This shaft takes the torque of a mixer's belt pulley to its pinion at 184 rpm. Measured from the middle, 6204 bearings (20 mm bore, 14 wide) sit at 15 to 29 mm on both sides, each followed by an 8 mm spacer. The pinion's hub fills 37 to 67 mm in front, the pulley's 37 to 75 mm behind. Both hubs have 20 mm bores with keyways for 6 × 6 mm keys, and are held on by a washer and an M8 screw at the shaft's end. In a jam the belt can bring 75 N·m, and the teeth push with 2.4 kN at 52 mm from the middle. Dust and damp surround it. 500 a year.

The tooth force acts 30 mm outside the nearer bearing's middle, so it bends the shaft with 72 N·m: 92 MPa on 20 mm. With 48 MPa of torsion that combines to about 125 MPa, well inside C45's 340.

Between the bearings the shaft grows to 26 mm, and those two shoulders locate the inner rings. The rings turn with the shaft, so their seats are 0.01 mm oversize and pressed. The hub seats are 0.03 mm under 20, so that bearings and hubs pass over them easily.

Each end stops 1 mm short of its hub's face, so the washer clamps the hub and not the shaft. Both keyways, 22 mm long and 3.5 mm deep, lie on the same side and are milled in one setting. The shaft is turned from bar and blackened.

The part in OpenSCAD (millimetres):

```openscad
// Pinion shaft.

$fn = 96;
eps = 0.01;

PINION_W = 30;
SHAFT_BEARING = [20, 47, 14];  // 6204
SHOULDER = 15;
SPACER = [20.1, 27, 8];
SEAT = SHOULDER + SHAFT_BEARING[2];
SHAFT_SEAT_R = SHAFT_BEARING[0] / 2 + 0.005;  // k6: the turning rings are tight
HUB_AT = SEAT + SPACER[2];
PULLEY_HUB_L = 38;
KEY = 6;
KEY_L = 22;
KEY_AT = HUB_AT + 14;
KEY_DEEP = 3.5;
END_TAP = 20;
SHAFT_ENDS = [HUB_AT + PULLEY_HUB_L - 1, HUB_AT + PINION_W - 1];
TAP_DRILL_PAST = 4.25;  // the drill's point under an M8 thread

// A half section of [radius, z], revolved about z.
module turned(points) {
    rotate_extrude() polygon(points);
}

// A blind thread that runs down from z = 0, with the tap drill's hole under it.
module tapped_m8(depth) {
    turned([[0, eps], [4, eps], [4, -depth], [3.4, -depth], [3.4, -depth - 3], [0, -depth - TAP_DRILL_PAST]]);
}

// From an end of the pinion shaft to its middle: hub seat, bearing seat and shoulder.
function shaft_half(end) =
    let (r = SHAFT_BEARING[0] / 2)
    [
        [r - 1, end],
        [r - 0.015, end - 1],
        [r - 0.015, SEAT + 2],
        [SHAFT_SEAT_R, SEAT + 1],
        [SHAFT_SEAT_R, SHOULDER],
        [12.5, SHOULDER],
        [13, SHOULDER - 0.5]
    ];

rear = SHAFT_ENDS[0];
front = SHAFT_ENDS[1];

module keyways() {
    for (z = [KEY_AT, -KEY_AT])
        translate([SHAFT_BEARING[0] / 2 - KEY_DEEP, 0, z])
            rotate([0, 90, 0])
                hull()
                    for (x = [-1, 1] * (KEY_L - KEY) / 2)
                        translate([x, 0, 0]) cylinder(d = KEY, h = KEY);
}

difference() {
    rear_half = shaft_half(rear);
    front_half = shaft_half(front);
    turned([
        [0, -rear],
        for (p = rear_half) [p[0], -p[1]],
        for (i = [len(front_half) - 1 : -1 : 0]) front_half[i],
        [0, front]
    ]);
    translate([0, 0, front]) tapped_m8(END_TAP);
    translate([0, 0, -rear]) rotate([180, 0, 0]) tapped_m8(END_TAP);
    keyways();
}
```
